Fixed post of a hose swivel: a head turns round it, and water passes from it down through the post. 300 a year, outdoors.

Heights are above the base's top face, in mm.

- Base: 52 across, with a central 14 bore, 8 deep, that leads the water on, and an O-ring round it. Four M5 threads on a 38 circle. Two M8 plungers rise 19.5 either side of the axis, at 45° to the threads.
- A separate ring, 7 to 11, carries the lower bearing; its bore is relieved by 2 at the foot.
- Bearings: bore 20 at 11 to 18, bore 17 at 70 to 77.
- O-rings for a 20 shaft at 27 and 61. Water arrives between them, at 44, at up to 10 bar.
- A cap on an M6 screw holds the head on, with 0.15 play.
- Load: 60 N of hose, 881 from the axis; double in a jerk.

Water and bending meet here, so it is turned from one bar of stainless 304, flange included, with no joint at the root.

The hose gives 60 × 0.881 = 53 N m. At the root, 20 mm with an 8 mm bore has a modulus of 763 mm³, which makes about 70 MPa, and 140 in a jerk, against a yield near 205. An R2 fillet eases the corner, and the ring's relief clears it. At the 6 mm cross port only half the moment is left, but the port cuts the modulus to about 400 mm³, so the stress is much the same.

The flange is 52 mm across and 7 thick, with four countersunk M5 holes and two 8.5 mm holes that clear the plungers. A 14 mm pilot centres it.

The journal tapers to 17 mm over 5 mm, so the O-rings slide on unhurt. The port's edges are rounded by tumbling for the same reason. The shaft ends 0.15 mm above the upper bearing, and the cap seats on it.

The model, in build123d:

```python
"""Spindle; z = 0 lies 30 below the base's top face. Water enters through a cross hole and runs down the middle; the cap seats on its end and leaves the bearings play.
The hanging hose bends its root to 69 MPa, and a jerk of twice that weight to 139; four screws hold its flange down and against turning"""

from math import cos, hypot, radians, sin
from build123d import *

PLATE = 5
CLEAR = {3: 3.2, 4: 4.5, 5: 5.5, 6: 6.6}
PITCH = {3: 0.5, 4: 0.7, 5: 0.8, 6: 1, 8: 1.25, 10: 1.5}
SUNK_M5 = 11.2
B6804 = (20, 32, 7)
B6903 = (17, 30, 7)
SLIP = 0.02
SIDES = (1, -1)  # right, left
BOSS_D = 52
BOSS_H = 30
FOOT_T = 7
FOOT_PCD = 38
FOOT_PILOT = (14, 4)
FOOT_FILLET = 2
HEAD_Z = 41
HEAD_H = 66
PARK_R = 19.5
BOOM_Z = HEAD_Z + HEAD_H / 2
END_PLAY = 0.15


def circle_of(pcd, count=4, first=45, about=(0, 0)):
    """Places on a pitch circle."""
    return [(about[0] + pcd / 2 * cos(a := radians(first + k * 360 / count)), about[1] + pcd / 2 * sin(a)) for k in range(count)]


def shape_of(plane, corners, radius=0):
    """A sketch with straight sides and rounded corners."""
    if sum(a[0] * b[1] - b[0] * a[1] for a, b in zip(corners, corners[1:] + corners[:1])) < 0:
        corners = corners[::-1]
    with BuildSketch(plane) as sketch:
        Polygon(*corners, align=None)
        if radius:
            fillet(sketch.vertices(), radius)
    return sketch.sketch


def discs(plane, d, spots=((0, 0),)):
    with BuildSketch(plane) as sketch:
        with Locations(*spots):
            Circle(d / 2)
    return sketch.sketch


def pierce(sketch, depth=PLATE):
    """Cuts the sketch through the sheet that it lies on."""
    extrude(sketch, amount=depth, both=True, mode=Mode.SUBTRACT)


def stepped(z, *steps, edge=0.5, inside=False):
    """The (radius, z) corners of a turned outline from its (diameter, length) steps, with every edge chamfered."""
    way, corners = -1 if inside else 1, []
    radii = [None, *(step[0] / 2 for step in steps), None]
    for k, (d, length, *own) in enumerate(steps):
        first, last = (min(own[0] if own else edge, 9 if other is None else max(way * (d / 2 - other), 0)) for other in (radii[k], radii[k + 2]))
        for corner in ((d / 2 - way * first, z), (d / 2, z + first), (d / 2, z + length - last), (d / 2 - way * last, z + length)):
            if not corners or hypot(corner[0] - corners[-1][0], corner[1] - corners[-1][1]) > 1e-6:
                corners.append(corner)
        z += length
    return corners


def spin(outline, bore=None):
    """Revolves an outline about z, less its bore."""
    for corners, mode in ((outline, Mode.ADD), (bore, Mode.SUBTRACT)):
        if corners:
            revolve(shape_of(Plane.XZ, [(0, corners[0][1]), *(c for c in corners if c[0]), (0, corners[-1][1])]), Axis.Z, mode=mode)


def drilled(at, way, d, depth, thread=0, thread_depth=0):
    """A blind hole that ends in the drill's point, with its thread at the major diameter."""
    axis = Axis(at, way)
    side = Plane(at, z_dir=way).x_dir
    mouth = [(thread / 2, 0), (thread / 2, thread_depth), (d / 2, thread_depth)] if thread else [(d / 2, 0)]
    section = shape_of(Plane(at, x_dir=side, z_dir=side.cross(axis.direction)), [(0, 0), *mouth, (d / 2, depth), (0, depth + 0.3 * d)])
    revolve(section, axis, mode=Mode.SUBTRACT)


def tap_hole(m, depth):
    """Drill, drilled depth, thread and its depth of a blind metric hole."""
    return round(m - PITCH[m], 1), depth + round(3 * PITCH[m]), m, depth


UP = (0, 0, 1)
DOWN = (0, 0, -1)
FOOT_SCREWS = circle_of(FOOT_PCD)
PLUNGERS = [(s * PARK_R, 0) for s in SIDES]
FOOT_TOP, UPPER_BEARING_Z, SPINDLE_TOP = BOSS_H + FOOT_T, HEAD_Z + HEAD_H - B6903[2], HEAD_Z + HEAD_H + END_PLAY
JOURNAL, STEM, RING_LEAD, PLUNGER_HOLE = B6804[0] - SLIP, B6903[0] - SLIP, 5, 8.5
SPINDLE = [*stepped(BOSS_H - FOOT_PILOT[1], (FOOT_PILOT[0] - 0.06, FOOT_PILOT[1]), (BOSS_D, FOOT_T)), (JOURNAL / 2, FOOT_TOP),
           (JOURNAL / 2, UPPER_BEARING_Z - 1 - RING_LEAD), (STEM / 2, UPPER_BEARING_Z - 1), (STEM / 2, SPINDLE_TOP - 1), (STEM / 2 - 1, SPINDLE_TOP)]
SPINDLE_BORE, SPINDLE_PORT, CAP_TAP = (8, BOOM_Z + 3 - SPINDLE[0][1]), 6, tap_hole(6, 10)

with BuildPart() as p:
    spin(SPINDLE)
    fillet(p.edges().filter_by_position(Axis.Z, FOOT_TOP, FOOT_TOP).sort_by(SortBy.LENGTH)[0], FOOT_FILLET)
    drilled((0, 0, SPINDLE[0][1]), UP, *SPINDLE_BORE)
    drilled((0, 0, SPINDLE_TOP), DOWN, *CAP_TAP)
    pierce(discs(Plane.XZ, SPINDLE_PORT, [(0, BOOM_Z)]), JOURNAL)
    pierce(discs(Plane.XY.offset(FOOT_TOP), PLUNGER_HOLE, PLUNGERS), FOOT_T)
    with Locations(*[(x, y, FOOT_TOP) for x, y in FOOT_SCREWS]):
        CounterSinkHole(CLEAR[5] / 2, SUNK_M5 / 2, FOOT_T, 90)

result = p.part
```
